At the foot of each cell of a water electrolyzer lies this sheet, which keeps hydrogen from water and passes 450 A; at 138 a stack, 13,800 are needed a year. From the cell's centre, two rows of eight 12 mm water channels at 22 mm pitch, y = ±69, a 6 mm hydrogen channel at (−101, 32.5) and 6 mm guide pins at (104, 60) and (−104, −45) pass through it, and hydrogen must rise from a 5 mm wide bay below, with its round end centred on (−101, 16.5), into a narrow passage above. Carbon paper, at 1.5 MPa, and rubber seals press on its underside, with hydrogen at 35 bar, 50 at proof; a titanium frame joins it tightly on top, and corrugated foil backs it every 1.9 mm in deionised water at 3 bar and up to 80 °C, which it must not foul, while rod sleeves leave 234 × 188 mm of room.

This sheet must conduct, hold 50 bar and stay clean in hot deionised water. Titanium grade 2 does so once platinised, and bonds to the titanium frame above without filler. The platinum goes on after bonding; without it, the oxide film on the underside would resist the current from the carbon paper. At 13,800 a year a die pays, so the sheet is pierced and blanked from strip.

It can be thin because the foil backs it. Between two ridges, hydrogen and carbon paper together bend it to about (5 + 1.5) × 1.9² / (2 × 0.4²) = 73 MPa at proof, against a yield of about 275, so 0.4 mm is enough.

The outline of 224 × 178 mm stays 5 mm clear of the rod sleeves. Water and hydrogen holes match their channels at 12 and 6 mm, and the pin holes are 6.2 mm. The pins' uneven places let the sheet fit one way only, which puts the hydrogen opening over its bay. That opening is 3 mm wide, 1 mm inside the bay's edge all round, so the rubber can bulge without covering it.

The part in build123d (millimetres):

```python
"""Separator."""

from build123d import *

ROD_PITCH_Y = 65
CELL_L, CELL_W, CELL_CORNER = 224, 178, 7
SOFT_INSET = 0.5  # membrane and sealing frame stand back from the titanium edges
SEPARATOR_T = 0.4
WATER_HOLE, WATER_HOLES, WATER_PITCH, WATER_Y = 12, 8, 22, 69  # supply and return channels
GAS_HOLE, GAS_X, GAS_Y = 6, -101, ROD_PITCH_Y / 2  # hydrogen channel
GAS_OPENING, GAS_SPAN = 3, 16  # hydrogen leaves the cathode through the next separator
GAS_OPENING_AT = (GAS_X, GAS_Y - GAS_SPAN)
GUIDE_HOLE = 6.2
GUIDE_HOLE_SOFT = 6.6
GUIDES = [(104, 60), (-104, -45)]  # uneven, so that a layer fits one way only


def cropped_rectangle(length, width, corner):
    with BuildSketch() as outline:
        Rectangle(length, width)
        chamfer(outline.vertices(), corner)
    return outline.sketch


def water_channels():
    return GridLocations(WATER_PITCH, 2 * WATER_Y, WATER_HOLES, 2)


def channel_discs(room=0):
    """The water channels and the hydrogen channel, each wider by so much all round."""
    with BuildSketch() as discs:
        with water_channels():
            Circle(WATER_HOLE / 2 + room)
        with Locations((GAS_X, GAS_Y)):
            Circle(GAS_HOLE / 2 + room)
    return discs.sketch


def cell_outline(soft=False, ported=True):
    """A layer of the cell block with its guide holes and, if ported, the water and hydrogen channels."""
    inset, guide_hole = (SOFT_INSET, GUIDE_HOLE_SOFT) if soft else (0, GUIDE_HOLE)
    with BuildSketch() as outline:
        add(cropped_rectangle(CELL_L - 2 * inset, CELL_W - 2 * inset, CELL_CORNER))
        with Locations(GUIDES):
            Circle(guide_hole / 2, mode=Mode.SUBTRACT)
        if ported:
            add(channel_discs(), mode=Mode.SUBTRACT)
    return outline.sketch


def separator_outline():
    with BuildSketch() as outline:
        add(cell_outline())
        with Locations(GAS_OPENING_AT):
            Circle(GAS_OPENING / 2, mode=Mode.SUBTRACT)
    return outline.sketch


outline = separator_outline()
thickness = SEPARATOR_T

with BuildPart() as piece:
    extrude(outline, thickness)

result = piece.part
```
